A robot vacuum cleaner has four identical gearboxes, each with two intermediate gears in a row. One design must serve both positions. Heights are from the lower thrust face on the gear's pin.

- Fixed steel pin, 2 mm; thrust faces 7.9 mm apart and 4.2 mm across.
- Driven by a 12-tooth pinion, module 0.5, 20°, profile shift +0.3, 15 mm away. It covers heights 0 to 3.7 mm.
- Drives a 48-tooth gear, shift -0.3, 15 mm away on the other side. That gear lies at 4.2 to 7.2 mm in the first position and at 3.7 to 7.7 mm in the second.
- Each stage reduces 4 to 1.
- Tooth force at the output side: 9 N steady, 21 N at a stall.
- Up to 2,500 rpm, greased once for life.
- 800,000 a year.

Both stages are 4 to 1 at 15 mm, so the piece joins a 48-tooth wheel to a 12-tooth pinion. It turns on a fixed pin with only the first grease, which calls for acetal: it slides well on steel and hardly swells.

The wheel is 3 mm thick and the whole gear 7.5 mm long, which leaves 0.4 mm of end play. With the driven gear at its nominal height, the pinion's 4.5 mm cover it in either position to within 0.2 mm, and the wheel stays at least 0.3 mm below it in the tighter one.

At a stall, 21 N on 4 mm of tooth gives about 35 MPa, with a form factor near 0.3. That is acceptable for short bursts.

The bore is 2.12 mm. A ring 1.2 mm deep is taken out of the wheel's upper side, leaving a 1.8 mm web and a 1.5 mm rim. Even walls shrink evenly, which keeps the moulded teeth round.

The model, in build123d:

```python
"""Cluster gear."""

import functools
import math
from build123d import *

MODULE, PINION_TEETH, WHEEL_TEETH, SHIFT, BACKLASH = 0.5, 12, 48, 0.3, 0.08
CLUSTER_WHEEL = 3
CLUSTER_L = 7.5
PIN_D = 2


def gear_plan(teeth, shift, phase=0, addendum=1):
    """Involute teeth of 20 degrees."""
    pitch_r, pressure = MODULE * teeth / 2, math.radians(20)
    base, root, tip = pitch_r * math.cos(pressure), pitch_r + MODULE * (shift - 1.25), pitch_r + MODULE * (shift + addendum)
    thickness = MODULE * (math.pi / 2 + 2 * shift * math.tan(pressure)) - BACKLASH / 2

    def flank(r, tooth, way):
        roll = math.acos(min(base / r, 1))
        half = thickness / 2 / pitch_r + math.tan(pressure) - pressure - math.tan(roll) + roll
        angle = math.radians(phase + 360 * tooth / teeth) + way * half
        return r * math.cos(angle), r * math.sin(angle)

    start = base if base - root > 0.1 else root
    with BuildSketch() as plan:
        with BuildLine():
            for k in range(teeth):
                for way in (-1, 1):
                    ThreePointArc(flank(start, k, way), flank((start + tip) / 2, k, way), flank(tip, k, way))
                    if start > root:
                        Line(flank(root, k, way), flank(start, k, way))
                Line(flank(tip, k, -1), flank(tip, k, 1))
                Line(flank(root, k, 1), flank(root, k + 1, -1))
        make_face()
    return plan.sketch


@functools.cache
def pinion_plan():
    return gear_plan(PINION_TEETH, SHIFT, addendum=0.9)


@functools.cache
def wheel_plan():
    return gear_plan(WHEEL_TEETH, -SHIFT, 180 / WHEEL_TEETH)


def lead_in(x, y, d, z, way, size=0.3):
    """The chamfer at the mouth of a bore of d that opens toward way."""
    return Solid.make_cone(d / 2 + size, d / 2 - 0.1, size + 0.1, Plane((x, y, z), z_dir=(0, 0, -way)))


with BuildPart() as gear:
    extrude(wheel_plan(), CLUSTER_WHEEL, dir=(0, 0, 1))
    extrude(pinion_plan(), CLUSTER_L, dir=(0, 0, 1))
    with BuildSketch(Plane.XY.offset(CLUSTER_WHEEL)):
        Circle(9.7)
        Circle(4.2, mode=Mode.SUBTRACT)
    extrude(amount=-1.2, mode=Mode.SUBTRACT)  # web
    Cylinder(PIN_D / 2 + 0.06, 20, mode=Mode.SUBTRACT)
    add(lead_in(0, 0, PIN_D + 0.12, 0, -1), mode=Mode.SUBTRACT)

result = gear.part
```
